A robot's screen leans back 19 degrees on a level steel boom, and visitors shove its lower end. Two struts, 54 mm apart, must bring that push up to the boom; each gets 118 N, square to the screen. Measured along the screen from its middle, a steel bar 56 mm high, centred 153 below, takes the push. The boom's underside meets the screen's mounting plate 18 above, and that plate reaches down to 12 below. Bar and plate share one rear face, on which the struts lie. The boom is 80 mm wide, and screw heads begin 46 mm from the middle. At two a robot, 1,000 are made a year.

Bending decides this part. At the boom, 118 N on a lever of about 171 mm makes 20 N m. A 20 mm square tube with a 1.5 mm wall has a section modulus near 580 mm³, so it sees about 35 MPa, a seventh of mild steel's yield. Its flat face also lies fully against bar and plate, which a round tube would only touch along a line.

It is sawn from stock: square at the bottom and at 19 degrees at the top, so that it closes against the boom's level underside. The length on its axis is 168 mm. That laps the bar by 21 mm and the plate by over 30, room for a weld along both sides. At 54 mm apart the pair stays within the boom's width and 9 mm clear of the screw heads. Both struts are the same piece.

CAD program (build123d, mm):

```python
"""Screen strut. Leads a push on the screen's lower end from the steel bar into the boom.
The origin is on the tube's axis at its lower end, 146 below the screen's middle; z runs up along the screen, y to the rear, square to it."""

import math
from build123d import *

SCREEN_LEAN = 19
STRUT_L = 168
COLUMN = 20
TUBE_WALL = 1.5
TUBE_R = 3


def sin(angle):
    return math.sin(math.radians(angle))


def cos(angle):
    return math.cos(math.radians(angle))


def box_tube(width, depth, wall, length):
    with BuildPart(mode=Mode.PRIVATE) as tube:
        with BuildSketch():
            RectangleRounded(width, depth, TUBE_R)
            RectangleRounded(width - 2 * wall, depth - 2 * wall, TUBE_R - wall, mode=Mode.SUBTRACT)
        extrude(amount=length)
    return tube.part


with BuildPart() as strut:
    add(box_tube(COLUMN, COLUMN, TUBE_WALL, STRUT_L + COLUMN))
    split(bisect_by=Plane((0, 0, STRUT_L), z_dir=(0, -sin(SCREEN_LEAN), cos(SCREEN_LEAN))), keep=Keep.BOTTOM)

result = strut.part
```
